A lift motor hangs its shaft down through a steel plate, with a belt pulley on it. Below the pulley a brake must be held on the shaft's axis, and must come off as one unit when the belt is changed.

Datum: motor axis and the plate's underside; z counts down, x along the belt.

- The plate has 3.4 mm holes at x = ±10, y = ±31. On x = 0 it has a 3 mm dowel hole at y = -31 and a dowel slot at y = 31.
- The pulley is 51.2 mm across and ends at z = 12.2. The belt leaves towards -x.
- The brake is 46 mm across, with three M3 screws on a 40 mm circle. Its disc runs 2.1 to 4.1 mm beyond its mounting face, on a 14 mm hub that reaches from about z = 12.7 to 25.2.
- Brake torque: 0.5 N m.
- Number a year: 800.

The brake has to sit beyond the pulley without blocking the belt, so the part is a yoke: two legs and a bridge. The channel between the legs is 54 mm wide and 13 mm deep. That clears the pulley by 1.4 mm at each side and 0.8 mm below.

The bridge is 4.5 mm thick and puts the brake's face at z = 17.5, so the disc runs near the middle of its hub. A 16 mm bore passes the hub with 1 mm all round.

Torque is small; position matters more. Two pressed dowels set the yoke on the plate, and a pilot 1.5 mm deep centres the brake. The yoke is only 42 mm wide, so the 46 mm pilot would run out at its sides in feather edges. A 28 mm band is milled away there, and two arcs remain.

Milling from 6061 gives legs, pilot and dowel holes without any joint.

CAD program (build123d, mm):

```python
"""Brake plate. A yoke over the lift motor's pulley, dowelled to the motor's plate at z = 0; it centres the brake in a pilot"""

import math
from build123d import *

STOCK = 1.5  # with 1 mm more, how far a bore's cutter runs on beyond its face
FIT = 0.02  # how much smaller than its pin a dowel hole is drawn, for the press fit
LEAD_IN = 0.5
PITCH = {3: 0.5, 4: 0.7, 5: 0.8, 6: 1, 8: 1.25, 10: 1.5, 25: 1.5}
BRAKE_D = 46
BRAKE_PCD = 40
BRAKE_PILOT = 1.5
BRAKE_PLATE, BRAKE_PLATE_T, BRAKE_PLATE_BORE, BRAKE_LEG, BRAKE_CHANNEL, PILOT_GAP = (42, 70), 4.5, 16, 13, 54, 28
BRAKE_POSTS, BRAKE_PINS = [(i * 10, j * 31) for i in (-1, 1) for j in (-1, 1)], [(0, j * 31) for j in (-1, 1)]
PIN_D = 3
UP = (Align.CENTER, Align.CENTER, Align.MIN)
DOWN = (Align.CENTER, Align.CENTER, Align.MAX)


def circle(pcd, count, start=0):
    """Places on a bolt circle."""
    return [(pcd / 2 * math.cos(math.radians(start + 360 * k / count)), pcd / 2 * math.sin(math.radians(start + 360 * k / count))) for k in range(count)]


def below(places, z):
    """Places on a face that looks to -z, towards the motor's plate."""
    return [Location((x, y, z), (180, 0, 0)) for x, y in places]


def turned(points):
    """A body of revolution about Z from its half section (radius, z)."""
    with BuildPart() as part:
        with BuildSketch(Plane.XZ):
            Polygon(*points, align=None)
        revolve(axis=Axis.Z)
    return part.part


def bore(d, depth, above=STOCK + 1):
    """A bore with its lead-in, sunk from z = 0."""
    r = d / 2
    return turned([(0, -depth), (r, -depth), (r, -LEAD_IN), (r + LEAD_IN, 0), (r + LEAD_IN, above), (0, above)])


def tapped(m, depth):
    """A blind thread sunk from z = 0, drilled three pitches deeper."""
    core, end = (m - PITCH[m]) / 2, -depth - 3 * PITCH[m]
    return turned([(0, end), (core, end), (core, -depth), (m / 2, -depth), (m / 2, 0), (0, 0)])


BRAKE_BOLTS = circle(BRAKE_PCD, 3, 90)
BRAKE_FACE = BRAKE_LEG + BRAKE_PLATE_T
LEG_THREAD = 9

top = BRAKE_FACE + BRAKE_PILOT
with BuildPart() as yoke:
    with BuildSketch():
        RectangleRounded(*BRAKE_PLATE, 3)
        Circle(BRAKE_PLATE_BORE / 2, mode=Mode.SUBTRACT)
        with Locations(BRAKE_PINS):
            Circle((PIN_D - FIT) / 2, mode=Mode.SUBTRACT)
        with Locations(BRAKE_BOLTS):
            Circle(1.5, mode=Mode.SUBTRACT)
    extrude(amount=top)
    Box(BRAKE_PLATE[0], BRAKE_CHANNEL, BRAKE_LEG, align=UP, mode=Mode.SUBTRACT)
    with Locations((0, 0, top)):
        add(bore(BRAKE_D, BRAKE_PILOT), mode=Mode.SUBTRACT)
        Box(BRAKE_PLATE[0], PILOT_GAP, BRAKE_PILOT, align=DOWN, mode=Mode.SUBTRACT)
    with Locations(below(BRAKE_POSTS, 0)):
        add(tapped(3, LEG_THREAD), mode=Mode.SUBTRACT)

result = yoke.part
```
